This gear sits on a servo motor's shaft and drives a wrist axis of a robot. Measured from the motor's face, the shaft is 24 mm thick and 40 mm long with a collar ending at 8 mm, an 8 mm key and an M8 end thread for a 30 x 3 mm washer; the mating gear, module 2 with 72 teeth, lies 100 mm away between 39 and 53 mm, and another gear of 148 mm outside diameter turns on that same far axis between 19 and 33 mm. Peak torque is 18 N m at up to 4,000 rpm in grease, the housing's floor is at 59 mm, and we build 400 a year.

With 28 teeth on the 100 mm centre distance, the pitch diameter is 56 mm and the ratio 2.57. The peak tooth load is 18 / 0.028 = 640 N, or about 65 MPa at the root over 14 mm of width. Strength is easy. At 11.7 m/s it is wear and noise that call for case-hardened 16MnCr5 with ground flanks.

The awkward part is that the teeth begin 1 mm before the shaft ends. So the pinion has a long hub that reaches back to the collar and grips the shaft over 32 mm. The hub passes the other gear's rim, which comes within 26 mm of this axis. At 42 mm diameter it clears that rim by 5 mm, and it still has 5.7 mm of wall over the keyway. It is also smaller than the 51 mm root circle, so the hob runs out freely.

The end screw and washer sit in a 32 mm recess inside the teeth, and nothing stands out toward the housing's floor.

The model, in build123d:

```python
"""Bend pinion."""

import math
from typing import NamedTuple
from build123d import *

class Flat(NamedTuple):
    """A faced pad of a casting, between two limits of each of the other two coordinates."""

    way: str
    at: float
    u: tuple
    v: tuple


class Pocket(NamedTuple):
    """A milled pocket, slot or step in the face that looks along way and lies at that coordinate."""

    way: str
    at: float
    u: tuple
    v: tuple
    depth: float
    cutter: float

    @property
    def outline(self):
        return oblong(self.u, self.v, self.cutter / 2 + 0.5)


class Gear(NamedTuple):
    module: float
    teeth: int
    width: float
    bore: float
    key: float = 0
    hub: tuple = ()  # diameter, from, to; the teeth start at 0
    recess: tuple = ()  # diameter, floor
    paired: bool = False  # a second keyway lies opposite the first


class Key(NamedTuple):
    width: float
    height: float
    length: float
    seat: float  # depth in the shaft
    square: bool = False  # form B, which bears on its whole length


class Plug(NamedTuple):
    """An angled plug: its cable leaves at rise above the socket's shoulder and reach to the side."""

    thread: float
    pitch: float
    nut: float
    body: float
    rise: float
    reach: float


class Motor(NamedTuple):
    flange: float
    plate: float
    spigot: float
    circle: float
    screw: int
    length: float
    shaft: float
    shaft_length: float
    key: float
    end_screw: int
    washer: tuple  # bore, diameter, thickness
    plug: Plug  # for power and brake


def polar(r, angle, centre=(0, 0)):
    return centre[0] + r * math.cos(math.radians(angle)), centre[1] + r * math.sin(math.radians(angle))


def both(half, centre=0):
    return centre - half, centre + half


def oblong(u, v, r=0):
    return [(u[0], v[0], r), (u[1], v[0], r), (u[1], v[1], r), (u[0], v[1], r)]


STOCK = 3  # on machined faces of castings
LEAD = 0.5  # lead-in chamfers
RAMP = (1.2, 3.3)  # the 20 degree lead-in for an O-ring: width, depth
POINT = 140  # drill point
RUN_OUT = 3  # pitches of drilled hole under a thread
BACKLASH = 0.025
SMALL_PLUG = Plug(17, 1, 28, 22, 23, 32)
WRIST_MOTOR = Motor(116, 12, 110, 130, 8, 190, 24, 40, 8, 8, (8.4, 30, 3), SMALL_PLUG)
COLLAR = 8
DRAW = 0.5
MOTOR_FACE, GEAR_PLANES = 45, {"J4": 104, "J5": 84, "J6": 64}  # of the wrist drives, ahead of J3
J1_MOTOR_FACE, J1_GEAR_Z = 345, 252
KEYWAY = {5: 2.3, 8: 3.3, 10: 3.3}  # DIN 6885: depth in the hub, by width
KEY = Key(5, 5, 14, 3, square=True)


def pinion(module, teeth, width, motor, offset):
    """A motor's gear, whose teeth start that far from the motor's face."""
    clamped, recess = motor.shaft_length + DRAW - offset, motor.washer[1] + 2
    return Gear(module, teeth, width, motor.shaft, motor.key, (recess + 10, COLLAR - offset, max(width, clamped)), (recess, clamped) if clamped < width else ())


CENTRE_GEAR = Gear(2.5, 70, 22, 90)
PINION_OFFSET = {"J1": J1_MOTOR_FACE - J1_GEAR_Z - CENTRE_GEAR.width - 1, **{j: plane - MOTOR_FACE for j, plane in GEAR_PLANES.items()}}
ROLL_GEAR = Gear(2, 72, 14, 60, KEY.width)  # the reducer's thin hollow input takes only the small key
ROLL_PINION, BEND_PINION, TWIST_PINION = [pinion(2, teeth, ROLL_GEAR.width, WRIST_MOTOR, PINION_OFFSET[j]) for j, teeth in (("J4", 28), ("J5", 28), ("J6", 36))]


def vector(way):
    return Vector(*[float(way[0] + "1") * (axis == way[1]) for axis in "XYZ"])


def point(axis, at, uv=(0, 0)):
    return Vector(*{"X": (at, *uv), "Y": (uv[0], at, uv[1]), "Z": (*uv, at)}[axis])


def across(axis, at=0):
    """The sketch plane across an axis; its own x and y are the other two coordinates."""
    return {"X": Plane.YZ.offset(at), "Y": Plane.XZ.offset(-at), "Z": Plane.XY.offset(at)}[axis]


def facing(way, at, uv=(0, 0)):
    """A place on a face, with z along way."""
    return Plane(origin=point(way[1], at, uv), x_dir=(0, 0, 1) if way[1] == "X" else (1, 0, 0), z_dir=vector(way)).location


def corners(outline):
    """For each corner (u, v, radius): where its rounding starts and ends, and the radius, positive in a left turn."""
    out = []
    for before, here, after in zip(outline[-1:] + outline[:-1], outline, outline[1:] + outline[:1]):
        at, radius = Vector(here[:2]), here[2] if len(here) > 2 else 0
        come, go = (at - Vector(before[:2])).normalized(), (Vector(after[:2]) - at).normalized()
        swing = math.atan2(come.cross(go).Z, come.dot(go))
        back = radius * math.tan(abs(swing) / 2)
        out.append((at - come * back, at + go * back, math.copysign(radius, swing)))
    return out


def figure(outline):
    turns = corners(outline)
    with BuildSketch() as sketch:
        with BuildLine():
            for (start, end, radius), (following, _, _) in zip(turns, turns[1:] + turns[:1]):
                if radius:
                    RadiusArc(start, end, -radius)
                Line(end, following)
        make_face()
    return sketch.sketch.face()


def slab(axis, span, outline, edge=0, draft=0, mode=Mode.ADD):
    """Extrudes an outline from one coordinate to another; edge rounds the far end."""
    way = ("+" if span[1] > span[0] else "-") + axis
    with BuildPart() as solid:
        extrude(across(axis, span[0]) * figure(outline), abs(span[1] - span[0]), dir=vector(way))
        if draft:
            walls = [f for f in solid.faces() if abs(f.normal_at().dot(vector(way))) < 0.5]
            add(solid.part.solid().draft(walls, Plane(facing(way, span[0])), draft), mode=Mode.REPLACE)
        if edge:
            fillet(solid.faces().sort_by(Axis((0, 0, 0), vector(way)))[-1].edges(), edge)
    add(solid.part, mode=mode)


def block(xs, ys, zs, radius=0, mode=Mode.ADD):
    slab("Z", zs, oblong(xs, ys, radius), mode=mode)


def spin(profile, axis="Z", centre=(0, 0), mode=Mode.ADD):
    """Revolves a profile of (radius, coordinate along the axis, corner radius)."""
    with BuildPart() as solid:
        revolve(Plane.XZ * figure(profile), Axis.Z)
    add(facing("+" + axis, 0, centre) * solid.part, mode=mode)


def boss(d, span, axis="Z", centre=(0, 0), bore=0, mode=Mode.ADD):
    spin([(bore / 2, span[0]), (d / 2, span[0]), (d / 2, span[1]), (bore / 2, span[1])], axis, centre, mode)


def tip(d):
    return d / 2 / math.tan(math.radians(POINT / 2))


def pilot_drill(holes):
    """Diameter and full depth of the drill that goes first."""
    if holes.kind == "tap":
        return round(holes.d - holes.pitch + 0.01, 1), holes.depth + RUN_OUT * holes.pitch
    return (holes.d - 0.2, holes.depth + 2) if holes.kind == "ream" else (holes.d, holes.depth)


def hole_profile(holes):
    r, (sink, sunk) = holes.d / 2, holes.sink
    if holes.kind in ("mill", "seat", "groove", "port"):
        wide, deep = RAMP if holes.ramp else (LEAD, LEAD)
        mouth = [(r + wide, 0), (r, -deep)] if holes.kind == "seat" else [(r, 0)]
        return [(0, 0), *mouth, (r, -holes.depth), (0, -holes.depth)]
    drill, deep = pilot_drill(holes)
    mouth = [(sink / 2, STOCK), (sink / 2, -sunk), (r, -sunk)] if sink else [(r, STOCK)]
    step = [(r, -holes.depth), (drill / 2, -holes.depth)] if drill < holes.d else []
    return [(0, STOCK), *mouth, *step, (drill / 2, -deep), (0, -deep - tip(drill))]


def machine(*cuts):
    """Takes faces, seats and holes out of the part that is being built."""
    for cut in cuts:
        if isinstance(cut, Flat):
            slab(cut.way[1], (cut.at, cut.at + float(cut.way[0] + "1") * (STOCK + 1)), oblong(cut.u, cut.v), mode=Mode.SUBTRACT)
            continue
        if isinstance(cut, Pocket):
            slab(cut.way[1], (cut.at, cut.at - float(cut.way[0] + "1") * cut.depth), cut.outline, mode=Mode.SUBTRACT)
            continue
        with BuildPart() as tool:
            spin(hole_profile(cut))
        with Locations(*[facing(cut.way, cut.at, p) for p in cut.points]):
            add(tool.part, mode=Mode.SUBTRACT)


def chamfered(steps, side):
    """A turned outside (side 1) or bore (side -1), with its square outer corners broken."""
    path = [(steps[0][0] - side * 9, steps[0][1]), *steps, (steps[-1][0] - side * 9, steps[-1][1])]
    out = []
    for (d0, z0), (d, z), (d1, z1) in zip(path, path[1:], path[2:]):
        if z0 == z and d1 == d and side * (d - d0) > 3 * LEAD:
            out += [(d - side * 2 * LEAD, z), (d, z + LEAD)]
        elif d0 == d and z1 == z and side * (d - d1) > 3 * LEAD:
            out += [(d, z - LEAD), (d - side * 2 * LEAD, z)]
        else:
            out.append((d, z))
    return out


def flank(gear, teeth, backlash, steps=4):
    """(radius, half angle of the tooth) from root to tip, of a 20 degree involute."""
    pitch, pressure = gear.module * teeth / 2, math.radians(20)
    base, root, top = pitch * math.cos(pressure), pitch - 1.25 * gear.module, pitch + gear.module
    roll = lambda r: math.tan(a := math.acos(min(base / r, 1))) - a
    radii = [root + (top - root) * k / steps for k in range(steps + 1)]
    return [(r, math.degrees((math.pi / 2 - backlash) / teeth + roll(pitch) - roll(r))) for r in radii]


def keyway_reach(gear):
    return gear.bore / 2 + KEYWAY[gear.key]


def keyed_bore(gear, span):
    spin([(0, span[0]), *[(d / 2, z) for d, z in chamfered([(gear.bore, z) for z in span], -1)], (0, span[1])], mode=Mode.SUBTRACT)
    if gear.key:
        block((-keyway_reach(gear) * gear.paired, keyway_reach(gear)), both(gear.key / 2), span, mode=Mode.SUBTRACT)


def spur_gear(gear, *cuts):
    side = flank(gear, gear.teeth, BACKLASH)
    with BuildPart() as part:
        with BuildSketch():
            with BuildLine():
                for k in range(gear.teeth):
                    at = 360 * k / gear.teeth
                    up, down = [polar(r, at - a) for r, a in side], [polar(r, at + a) for r, a in side[::-1]]
                    ThreePointArc(*up[:3])
                    ThreePointArc(*up[2:])
                    Line(up[-1], down[0])
                    ThreePointArc(*down[:3])
                    ThreePointArc(*down[2:])
                    Line(down[-1], polar(side[0][0], at + 360 / gear.teeth - side[0][1]))
            make_face()
        extrude(amount=gear.width)
        start, end = gear.hub[1:] or (0, gear.width)
        if gear.hub:
            boss(gear.hub[0], (start, end))
        if gear.recess:
            boss(gear.recess[0], (gear.recess[1], end), mode=Mode.SUBTRACT)
        keyed_bore(gear, (start, gear.recess[1] if gear.recess else end))
        machine(*cuts)
    return part.part


result = spur_gear(BEND_PINION)
```
